Needed: the tray that carries the circuit board of a worn arm device, under a separate lid. The ribbon to the hand must be plugged in and clamped before the lid goes on. Datum: centre of the tray's underside, x to the fingers, z up.
- Lid inside: 64.8 × 32.8 mm, walls 1.6. Its front is open for the outlet, 26.4 wide about y 3 and up to z 8.2. Foam lies under the lid's rim and the outlet, pressed to 1 mm on the plate. Lid screws 2.2 mm, from the sides, z 7, at x 23 (−y) and x −26 (+y).
- Board 63 × 31, underside z 3.7, notched 6.5 wide and 4.1 deep at the lid's screws; 2.2 mm screws at (−22.5, −12.5), (28.5, 12.5).
- Plate below, 2 thick, with 5.4 mm holes under those screws; M3 screws at (−22, 6), (20, 6).
- Sockets under the board: battery (−13, −10.5), opening 10.6 × 5.2, with foam 14 × 8.4 pressed to 1 mm; sensors (−18.5, 12.5), opening 8 × 5, with a silicone bung round the leads below the plate.
- Ribbon 12 × 0.8 leaves at x 34, y 3, z 8, through an oval 26 × 14 sleeve mouth. Its clamp has 2.2 mm screws at x 37.15, 9.7 either side.
- Sweat outside; 100 a year.

The ribbon rule settles the form: a low tray that carries its own outlet, with the lid as a plain cover. It is laser-sintered in PA12, since posts, collars and outlet then need no tool.

The floor is 1.5 mm thick and 64.4 × 32.4, which leaves 0.2 mm a side in the lid. Two 5 mm posts take the board's screws and run on 1.8 mm below the floor as feet, which locate the tray in the plate. Four 2.5 mm posts hold up the rest of the board.

A panel at the front carries the lower half of the oval outlet. Its ribbon channel is 0.65 deep for a 0.8 ribbon, so the clamp squeezes it by 0.15 mm. The panel stands 0.2 mm clear of the lid at its sides and top, and an open slit there would let sweat straight into the box. So a bead of silicone is laid along the panel's sides and top, over the clamped ribbon too, and the lid spreads it as it comes down. It is a neutral-cure kind of the alkoxy type, which gives off neither acid nor oxime to attack the board's copper. The bead also sticks the lid to the tray: to open the box later, the clamp comes off, the bead is slit with a thin blade at the sides and peeled off by hand at the ribbon, and a new one is laid on closing. Round the battery opening a raised seat stops 1 mm below the board, which is the pressed foam. A collar guides the sensor plugs. Two lugs, 5.5 wide and 4.3 deep, take the lid's screws. They end flush with the floor, 32.4 mm across, and so have its 0.2 mm a side in the lid: lugs 0.2 mm deeper would measure 32.8 mm across, the same as the lid's inside, and sintered parts might bind.

The part in OpenSCAD (millimetres):

```openscad
// Control box. The tray inside the lid. It carries the spigot, so the ribbon is plugged in and clamped before the lid goes on

$fn = 96;
eps = 0.01;

M3_CLEAR = 3.4;
PLATE_AT = 22;
PLATE = 2;  // the cream plate under the box
BOX_AT = [-79, -24, PLATE_AT + PLATE];
BOX_LENGTH = 68;
BOX_WIDTH = 36;
BOX_WALL = 1.6;
BOX_FLOOR = 1.5;
BOX_SCREWS = [[-22, 6], [20, 6]];
LID_SCREWS = [[23, -1], [-26, 1]];  // x, side
LID_SCREW_HEIGHT = 7;
BATTERY_PLUG_AT = [-13, -10.5];  // under the board, and the opening below it
BATTERY_WAY = [10.6, 5.2];
SENSOR_PLUG_AT = [-18.5, 12.5];  // likewise
SENSOR_WAY = [8, 5];
GASKET_PRESSED = 1;
SOCKET_SEAL = [14, 8.4];
MAIN_BOARD_AT = 3.7;
MAIN_BOARD_SCREWS = [[-22.5, -12.5], [28.5, 12.5]];
MAIN_BOARD_POSTS = [[10, 14.5], [8, -14.5], [-6, 14.5], [29, -13.5]];
BOARD_POST = 5;
PILOT = 1.7;
LUG_WIDTH = 5.5;
LUG_DEPTH = 4.3;
SLEEVE_Y = -21;
SLEEVE_HEIGHT = 32;
SPIGOT = [26, 14];
SPIGOT_LENGTH = 6;
CLAMP_SCREW = 9.7;
RIBBON_WAY = [12, 0.65];
HOOD_WALL = 2;
SEAM = 0.3;
SIDES = [-1, 1];

BOX_SPIGOT = [BOX_LENGTH / 2, SLEEVE_Y - BOX_AT[1], SLEEVE_HEIGHT - BOX_AT[2]];

long = BOX_LENGTH - 2 * BOX_WALL - 0.4;
wide = BOX_WIDTH - 2 * BOX_WALL - 0.4;

// A box between the given pairs of coordinates.
module block(xs, ys, zs) {
    translate([min(xs), min(ys), min(zs)])
        cube([abs(xs[1] - xs[0]), abs(ys[1] - ys[0]), abs(zs[1] - zs[0])]);
}

// A cylinder along Z, from z0 to z1.
module peg(d, z0, z1) {
    translate([0, 0, z0]) cylinder(d = d, h = z1 - z0);
}

// A box centred on Z, from z0 to z1.
module pad(size, z0, z1) {
    translate([0, 0, z0]) linear_extrude(z1 - z0) square(size, center = true);
}

// A place in the tray's middle plane whose Z points to that side, and whose X points to the fingers.
module flank(x, z, side) {
    translate([x, 0, z]) rotate([-90 * side, 0, 0]) children();
}

// Lower half of the oval stub that the wrist sleeve is drawn over; X runs out from the wall.
module half_spigot(start, hole) {
    difference() {
        translate([start, 0, 0]) rotate([90, 0, 90])
            linear_extrude(SPIGOT_LENGTH - start)
                intersection() {
                    hull()
                        for (side = SIDES)
                            translate([side * (SPIGOT[0] - SPIGOT[1]) / 2, 0]) circle(d = SPIGOT[1]);
                    translate([-SPIGOT[0], -SPIGOT[1]]) square([2 * SPIGOT[0], SPIGOT[1]]);
                }
        for (side = SIDES)
            translate([(SPIGOT_LENGTH + SEAM) / 2, side * CLAMP_SCREW, 0])
                peg(hole, -SPIGOT[1], SPIGOT[1]);
    }
}

// The ribbon's channel through the spigot and the wall behind.
module ribbon_channel() {
    block([-HOOD_WALL - 0.5, SPIGOT_LENGTH + eps], [-RIBBON_WAY[0] / 2, RIBBON_WAY[0] / 2], [-RIBBON_WAY[1], eps]);
}

// The wall that closes the lid behind the spigot.
module wall() {
    panel = [-SPIGOT[0] / 2, SPIGOT[0] / 2];
    floor_z = -BOX_SPIGOT[2];
    block([-BOX_WALL - 0.2, 0], panel, [floor_z + GASKET_PRESSED, 0]);  // a bead of silicone seals it to the lid
    block([-2 * BOX_WALL, -BOX_WALL], panel, [floor_z + GASKET_PRESSED, floor_z + MAIN_BOARD_AT - 0.5]);
}

difference() {
    union() {
        linear_extrude(BOX_FLOOR)
            offset(r = 1.2) square([long - 2.4, wide - 2.4], center = true);
        for (at = MAIN_BOARD_SCREWS)
            translate(at) rotate(180 / $fn)  // a flat towards the battery seat keeps the two apart
                peg(BOARD_POST, 0.2 - PLATE, MAIN_BOARD_AT);  // its foot locates the tray in the plate
        translate(BOX_SPIGOT) {
            wall();
            half_spigot(-1, PILOT);
        }
        for (at = MAIN_BOARD_POSTS)
            translate(at) peg(2.5, 0, MAIN_BOARD_AT);
        for (screw = LID_SCREWS) {
            x = screw[0];
            side = screw[1];
            block([x - LUG_WIDTH / 2, x + LUG_WIDTH / 2],
                  [side * (wide / 2 - LUG_DEPTH), side * wide / 2],
                  [0, LID_SCREW_HEIGHT + LUG_WIDTH / 2]);  // flush with the floor, clear of the lid
        }
        translate(BATTERY_PLUG_AT)
            pad(SOCKET_SEAL, 0, MAIN_BOARD_AT - GASKET_PRESSED);  // the seal's seat
        translate(SENSOR_PLUG_AT)
            pad(SENSOR_WAY + [2, 2], 0, MAIN_BOARD_AT - 0.3);  // a collar stiffens the opening and guides the plug
    }
    for (at = MAIN_BOARD_SCREWS)
        translate(at) peg(PILOT, -PLATE, MAIN_BOARD_AT + eps);
    translate(BOX_SPIGOT) ribbon_channel();
    for (screw = LID_SCREWS)
        flank(screw[0], LID_SCREW_HEIGHT, screw[1])
            peg(PILOT, wide / 2 - LUG_DEPTH - eps, wide);
    translate(BATTERY_PLUG_AT) pad(BATTERY_WAY, -eps, MAIN_BOARD_AT);
    translate(SENSOR_PLUG_AT) pad(SENSOR_WAY, -eps, MAIN_BOARD_AT);
    for (at = BOX_SCREWS)
        translate(at) peg(M3_CLEAR, -eps, BOX_FLOOR + eps);
}
```
